A toy airliner needs its tail fin. It does no work beyond looking right and surviving knocks: allow for 5 N sideways at its top.

It stands on a level tail board 3 mm thick, on the centre line. The board has a slot 10.2 mm long and 3.2 mm wide. Taking the slot's centre as datum, the board ends 9 mm behind it. The storage tray leaves 50 mm of height above the board and 35 mm behind the slot. Nothing may stick out under the board. Pupils fix it with white glue, indoors. We need 300 a year, at next to no cost.

The slot is 3.2 mm wide, so the fin can come from 3 mm MDF, laser-cut with no further work.

It stands 22 mm tall and leans back, 17.5 mm long at the foot and 12.5 mm at the head. That reads as an airliner's tail and keeps the lever of a knock short. The tab is 10 mm long and 3 mm deep, so it ends flush with the underside of the board, and its tip has 0.5 mm lead-ins for small hands.

If the tab alone resists the knock, 5 N × 22 mm = 110 N·mm acts on 10 × 3²/6 = 15 mm³. That is 7.3 MPa, well under the 20 MPa or so at which thin MDF breaks. The foot on both sides of the tab adds glued length. The two upper corners are rounded to 1 mm.

The model, in FreeCAD:

```python
"""Fin, drawn lying flat: X points forward, Y up from the top of the board, Z across its thickness.

The slot's centre is at X = -45, Z = 1.5.
"""

import FreeCAD as App
import Part
from FreeCAD import Vector

sheet = 3
lead_in = 0.5  # on the tab's tip
edge_r = 2  # halved for the two upper corners
fin_foot, fin_head, fin_h = (-53, -35.5), (-56.5, -44), 22
fin_tab_x, fin_tab = -45, 10

tab_back, tab_front = fin_tab_x - fin_tab / 2, fin_tab_x + fin_tab / 2
tab = [
    (tab_back, 0),
    (tab_back, -sheet + lead_in),
    (tab_back + lead_in, -sheet),
    (tab_front - lead_in, -sheet),
    (tab_front, -sheet + lead_in),
    (tab_front, 0),
]
head = [(x, fin_h) for x in reversed(fin_head)]
outline = [(fin_foot[0], 0), *tab, (fin_foot[1], 0), *head]

plate = Part.Face(Part.makePolygon([Vector(x, y, 0) for x, y in outline + outline[:1]]))
fin = plate.extrude(Vector(0, 0, sheet))

corners = [
    e for e in fin.Edges
    if abs(e.CenterOfMass.y - fin_h) < 1e-4 and abs(e.CenterOfMass.z - sheet / 2) < 1e-4
]
fin = fin.makeFillet(edge_r / 2, corners)

result = fin
Part.show(result)
```
